Operators of our router spindle change cutters by hand. The nut you are designing pushes an ER32 collet into the shaft's taper and must pull it out again on loosening.

All lengths run from the collet's front face. The collet has a 30° a side cone, growing from 26.6 to 33 mm across at 5.5 mm, then a groove 29.2 mm across up to 9.1 mm. It snaps into the nut by hand and closes by up to 1 mm on diameter. The shaft's M40 x 1.5 thread starts at 12.7 mm. Flats for a second spanner start at 30 mm, and the nut travels up to 4.4 mm towards them as the collet closes.

Tightening torque is up to 135 N m, from a hook spanner for 50 mm round nuts with 6 mm slots. In the cut the collet sees 500 N sideways and 300 N along the axis. Speed reaches 24,000 rpm, balance grade G1, in wood dust. Yearly need: 2,000.

The spanner sets the material. On one slot, 135 N m is 135 / 0.0238 = 5,700 N, and over the flat flank of 2.1 x 11 mm that is 247 MPa at every tool change. The nut is therefore 42CrMo4, turned, hardened to 42 HRC and blackened. Six slots let the hook take a new grip every 60°. They are only 2.8 mm deep, which leaves 1.95 mm of wall over the thread relief.

The 30° seat is ground after hardening, since it guides the collet and the cutter shows any error.

A 2 mm lip pulls the collet out. Its 32.4 mm bore is milled 1.2 mm off centre: the collet tips in on the open side, and the other side catches 1.5 mm behind its shoulder, or 1.0 mm with the collet closed. The offset costs about 13 g x 1.2 mm = 16 g mm of unbalance, so each nut is balanced.

At 22.5 mm long, the nut ends at 26.9 mm when fully tightened, clear of the shaft's flats.

The model, in CadQuery:

```python
"""Collet nut."""

import math
import cadquery as cq

ER_THREAD = 40
COLLET_D = 33
COLLET_CONE = 5.5
COLLET_CONE_ANGLE = 30
NUT_D, NUT_L = 50, 22.5
NUT_SLOT_W, NUT_SLOT_DEEP, NUT_SLOT_L, NUT_SLOT_CORNER, NUT_SLOT_END = 6, 2.8, 13, 0.5, 2
NUT_SEAT_L, LIP_FROM, LIP_TO, LIP_BORE, LIP_OFFSET = 4.8, 5.8, 7.8, 32.4, 1.2  # the lip pulls the collet out
NUT_RECESS_D, NUT_RELIEF_D, NUT_RELIEF_W = 35, 40.5, 3


def tan(degrees):
    return math.tan(math.radians(degrees))


COLLET_FACE = COLLET_D - 2 * COLLET_CONE * tan(COLLET_CONE_ANGLE)
NUT_SEAT_D = COLLET_FACE + 2 * NUT_SEAT_L * tan(COLLET_CONE_ANGLE)
LIP_TURNED = LIP_BORE - 2 * LIP_OFFSET - 0.2
COLLET_NUT = [
    # outside, upwards
    (NUT_D / 2 - 1, 0),
    (NUT_D / 2, 1),
    (NUT_D / 2, NUT_L - 0.5),
    (NUT_D / 2 - 0.5, NUT_L),
    # inside, downwards
    (ER_THREAD / 2 + 0.3, NUT_L),
    (ER_THREAD / 2, NUT_L - 0.3),
    (ER_THREAD / 2, LIP_TO + NUT_RELIEF_W),
    (NUT_RELIEF_D / 2, LIP_TO + NUT_RELIEF_W),
    (NUT_RELIEF_D / 2, LIP_TO),
    (LIP_TURNED / 2, LIP_TO),
    (LIP_TURNED / 2, LIP_FROM),
    (NUT_RECESS_D / 2, LIP_FROM),
    (NUT_RECESS_D / 2, NUT_SEAT_L),
    (NUT_SEAT_D / 2, NUT_SEAT_L),
    (COLLET_FACE / 2, 0),
]

slot = (
    cq.Workplane("YZ")
    .rect(NUT_SLOT_W, 2 * NUT_SLOT_L)
    .extrude(NUT_SLOT_W)
    .edges("|X")
    .fillet(NUT_SLOT_END)
    .faces("<X")
    .edges()
    .fillet(NUT_SLOT_CORNER)
)
slots = (
    cq.Workplane("XY")
    .polarArray(NUT_D / 2 - NUT_SLOT_DEEP, 0, 360, 6)
    .eachpoint(lambda loc: slot.val().moved(loc))
)
lip_bore = (
    cq.Workplane("XY", origin=(LIP_OFFSET, 0, LIP_FROM))
    .circle(LIP_BORE / 2)
    .extrude(LIP_TO - LIP_FROM)
)
nut = (
    cq.Workplane("XZ")
    .polyline(COLLET_NUT)
    .close()
    .revolve(360, (0, 0, 0), (0, 1, 0))
    .cut(lip_bore)
    .cut(slots)
)

result = nut
```
